- Job: the core of an end stop for the shoulder of a painting robot. It stands out sideways from the turret, and the upper arm runs against it.
- Turret: ductile iron, with a reamed blind seat of 24 mm, 36 mm deep from the wall face.
- Buffer: a polyurethane pad with a 24.1 mm through bore is bonded round the free length. The shorter of the two pad types is 64 mm long.
- Arm: it touches from about 38 mm off the wall face outward.
- Load at the drive's peak torque: 12 kN sideways, at worst 64 mm from the wall face.
- Worst case: a runaway at full speed brings about 280 J. The pin may bend for good, but must not snap, and must then be replaceable from outside.
- Indoors, under a sleeve.
- 400 a year.

The pin must stay straight under the drive's torque and bend in a runaway. At the wall, 12 kN × 64 mm on a 24 mm round gives about 570 MPa. Hardened and tempered 42CrMo4 yields near 750, so it holds.

Its full plastic moment is 750 × 24³ / 6 = 1.7 kN m. The 280 J are therefore spent in 280 / 1730 = 0.16 rad, about 9° of bend, which this tough steel can take.

It is turned from bar, 100 mm long: 36 in the seat and 64 free, flush with the shorter pad. The diameter is 24.04 mm for a press fit, and a 1 mm chamfer starts it in the seat. The outer end has an M10 thread, 16 mm deep, so a bent pin can be drawn without reaching behind the wall. The thread ends well short of the wall, where the bending is greatest. The pin is blackened against rust.

The model, in build123d:

```python
"""Stop pin. One in each of the shoulder's buffers. z = 0 is its inner end, in the seat; the wall face lies at z = 36. The drive's peak torque bends it with 560 MPa at most, of 750. At full speed and reach it yields, with 1700 N m:
the arm's 280 J end after it has turned 2 degrees further, and the pin has bent by 9. It is then drawn by its thread and changed."""

import math
from build123d import *

PITCH = {3: 0.5, 4: 0.7, 5: 0.8, 6: 1, 8: 1.25, 10: 1.5, 12: 1.75, 16: 2, 32: 1.5}
DRILL_POINT = math.tan(math.radians(20))
PIN_D = 24
PIN_L = 100
PIN_PRESS = 0.04


def top(z):
    return Plane((0, 0, z), (1, 0, 0), (0, 0, 1))


def far(y):
    return Plane((0, y, 0), (1, 0, 0), (0, 1, 0))


def near(y):
    return Plane((0, y, 0), (1, 0, 0), (0, -1, 0))


def front(x):
    return Plane((x, 0, 0), (0, 1, 0), (1, 0, 0))


ACROSS = {"x": front, "y": far, "z": top}
CUT = Mode.SUBTRACT


def point_on(plane, u, v):
    flip = -1 if plane.y_dir.Y + plane.y_dir.Z < 0 else 1
    return plane.origin + plane.x_dir * u + plane.y_dir * (v * flip)


def places(plane, points=((0, 0),)):
    return [Plane(point_on(plane, *p), plane.x_dir, plane.z_dir).location for p in points]


def outline(plane, corners, inset=0.0):
    """A polygon of (u, v, radius) corners with its corners rounded, drawn in by inset."""
    points = [Vector(c[0], c[1]) for c in corners]
    turn = math.copysign(1, sum(a.cross(b).Z for a, b in zip(points, points[1:] + points[:1])))
    bends = []
    for k, p in enumerate(points):
        a, b = (p - points[k - 1]).normalized(), (points[(k + 1) % len(points)] - p).normalized()
        angle = math.atan2(a.cross(b).Z, a.dot(b))
        inward = Vector(-a.Y - b.Y, a.X + b.X).normalized() * turn
        side = math.copysign(1, angle) * turn
        p = p + inward * (inset / math.cos(angle / 2))
        r = max(corners[k][2] - inset * side, 1) if corners[k][2] else 0
        reach = r * abs(math.tan(angle / 2))
        bends.append([point_on(plane, q.X, q.Y) for q in (p - a * reach, p + inward * (side * r * (1 / math.cos(angle / 2) - 1)), p + b * reach)])
    edges = []
    for bend, following in zip(bends, bends[1:] + bends[:1]):
        if (bend[0] - bend[2]).length > 1e-6:
            edges.append(Edge.make_three_point_arc(*bend))
        if (bend[2] - following[0]).length > 1e-6:
            edges.append(Edge.make_line(bend[2], following[0]))
    return Face(Wire(edges))


def round_solid(place, profile):
    """A profile of (r, h) or (r, h, radius) corners, revolved about the z of a place."""
    section = outline(near(0), [(*p, 0)[:3] for p in profile])
    return Solid.revolve(section, 360, Axis.Z).moved(place)


def revolved(axis, profile, at=((0, 0),), mode=Mode.ADD):
    add([round_solid(p, profile) for p in places(ACROSS[axis](0), at)], mode=mode)


def chamfered(profile):
    """A profile of (r, h, chamfer) corners, with the chamfers cut."""
    out = []
    for k, (r, h, *c) in enumerate(profile):
        for q in (profile[k - 1], profile[(k + 1) % len(profile)]) if c else ():
            run = math.hypot(q[0] - r, q[1] - h)
            out.append((r + (q[0] - r) * c[0] / run, h + (q[1] - h) * c[0] / run))
        out += [] if c else [(r, h)]
    return out


FEATURES = []


def note(kind, name, plane, **sizes):
    FEATURES.append(dict(kind=kind, name=name, plane=plane, **sizes))


def turned(profile):
    """The body of a turned piece, about z."""
    note("turned", "profile", top(0), profile=chamfered(profile))
    revolved("z", chamfered(profile))


def hole_profile(d, depth, above, sunk=None):
    mouth = [(sunk[0] / 2, above), (sunk[0] / 2, -sunk[1]), (d / 2, -sunk[1])] if sunk else [(d / 2, above)]
    return [(0, above), *mouth, (d / 2, -depth)]


def tapped(name, plane, at, m, depth, through=False, sunk=None, above=0, way=0):
    """Metric threads, at their major diameter; a blind one is drilled 2.5 pitches deeper, a port as deep as its way."""
    core, deep = round(m - PITCH[m] + 0.01, 1), way or depth + (0 if through else 2.5 * PITCH[m])
    note("tap", name, plane, at=[point_on(plane, *p) for p in at], m=m, pitch=PITCH[m], d=core, depth=depth, deep=deep, through=through, sunk=sunk, above=above)
    end = [(0, -depth)] if through else [(core / 2, -depth), (core / 2, -deep), (0, -deep - core / 2 * DRILL_POINT)]
    add([round_solid(p, hole_profile(m, depth, above, sunk) + end) for p in places(plane, at)], mode=CUT)


r = (PIN_D + PIN_PRESS) / 2
with BuildPart() as pin:
    turned([(0, 0), (r, 0, 1), (r, PIN_L, 0.5), (0, PIN_L)])
    tapped("puller thread", top(PIN_L), [(0, 0)], 10, 16)

result = pin.part
```
